- Caps a guide roller in a reach truck's mast or reach carriage, holds the roller on its stub, and slides on the web of the channel in which the roller runs.
- Datum: the outer end face of the roller's inner ring, 55 mm bore and 96 mm outside. The stub ends 2.5 to 3 mm inside this face and has an M10 thread on its axis.
- The milled steel track is 110 mm wide and centred on the roller. It lies 7.65 mm from the datum in the mast and 8.15 mm in the reach carriage. Play wanted: 0.15 and 0.65 mm.
- Side thrust up to 6 kN, sliding at up to 100 mm/s over 850 mm, greased.
- Nothing may stand proud of the sliding face.
- Quantity: 12 a truck, 360 a year.

One disc does both jobs. Phosphor bronze slides on the greased steel track and wears before it does.

The gaps and the wanted play give a thickness of 7.5 mm. The diameter is 70 mm: wide enough to bear on the roller's inner ring, which starts at 55 mm, and well inside the 110 mm track. Since the stub ends short of the ring, the screw clamps the ring and not the stub. So the pad spans the ring's bore, and the usual 45 N m for an M10 screw, about 22 kN, would bend it at over 300 MPa, averaged across its diameter, and leave it dished. The screw is therefore tightened to 10 N m only, with thread lock: about 5 kN, which bends the pad at about 70 MPa by the same average and is enough to hold the roller on. At the edge of the screw hole the stress peaks at about 160 MPa; a soft bronze may yield a little there, but the pad isn't left dished.

The sliding face runs from 23.4 to 67 mm, about 3100 mm², so 6 kN presses with 1.9 MPa. A bevel round its edge, 1.5 mm wide and deep, lets grease in and rides over small steps.

An M10 countersunk screw sits in the middle, its head 0.5 mm under the face. That is the wear allowance before steel meets steel.

The pad is faced on both sides from a slice of bar, then countersunk.

CAD program (build123d, mm):

```python
"""Thrust pad. Holds a roller on its stub and bears sideways on the web of the channel.
Its M10 screw is tightened to 10 N m only, with thread lock: the usual 45 N m would dish the pad."""

from build123d import *

PAD_T = 7.5
PAD_D = 70
CLEAR = {3: 3.4, 4: 4.5, 5: 5.5, 6: 6.6, 8: 9, 10: 11, 12: 13.5, 16: 17.5, 24: 26}  # ISO 273 medium
SINK = 2.24  # ISO 10642 head, in thread diameters


def turned(*profile):
    """A solid of revolution about Z from (diameter, z) corners."""
    with BuildSketch(Plane.XZ) as section:
        Polygon(*[(d / 2, z) for d, z in profile], align=None)
    revolve(section.sketch, Axis.Z)


with BuildPart() as pad:
    turned((CLEAR[10], 0), (PAD_D, 0), (PAD_D, PAD_T - 1.5), (PAD_D - 3, PAD_T), (SINK * 10 + 1, PAD_T), (CLEAR[10], PAD_T - (SINK * 10 + 1 - CLEAR[10]) / 2))

result = pad.part
```
